Design the plate that, in facing pairs, forms the hanging forks for the rear suspension of a utility vehicle. Four forks a vehicle, two plates each: 32,000 a year.

- Two forks hang from an aluminium cross member 80 mm wide and take the swing arms. The other two hang from a 50 mm wide aluminium tie and take the dampers. One plate must serve both.
- The pivot is an M12 bolt, 45 mm below the tube's face and centred on its width.
- Hardened washers, 32 mm across, bear on both faces of the plate.
- The facing plates stand 48.4 mm apart inside.
- Each fork takes up to 11 kN in the plane of its plates, bump rubbers not counted. The swing-arm forks also take 1.5 kN sideways when cornering.
- Mud and spray; no repainting.

Sideways load sets the thickness. Half of 1.5 kN at a 45 mm lever is 34 N·m across the plate's root. With an 80 mm root, 8 mm plate sees 40 MPa. At 5 mm it would be 100 MPa, more than this alloy keeps beside a weld.

The root is 80 mm long so that it reaches from wall to wall of the cross member, where the tube is stiff. On the 50 mm tie it overhangs by 15 mm at each end, which I accept for having one part.

From there the plate narrows to 42 mm at its tip, 65 mm from the tube, with 18 mm corners. That still leaves a full seat for the 32 mm washers. The hole is 12.3 mm, a close fit on the bolt; 5.5 kN on 12 × 8 mm gives only 57 MPa of bearing pressure.

It is laser-cut from 5052-H32 sheet, flat, and welded on.

The model, in CadQuery:

```python
"""Cheek, drawn upside down: the tube's face is at z = 0, and z runs down from it. Its root reaches from wall to wall of the cross member."""

import cadquery as cq

HEAVY = (80, 80, 3)
PIVOT = 12.3
CLEVIS_EYE = 45
CLEVIS_TOP = 65
CHEEK_T = 8

result = (
    cq.Workplane("XZ")
    .polyline([(-HEAVY[0] / 2, 0), (HEAVY[0] / 2, 0), (21, CLEVIS_TOP), (-21, CLEVIS_TOP)])
    .close()
    .extrude(CHEEK_T / 2, both=True)
    .edges("|Y")
    .edges(">Z")
    .fillet(18)
    .faces("<Y")
    .workplane(origin=(0, 0, CLEVIS_EYE))
    .hole(PIVOT)
)
```
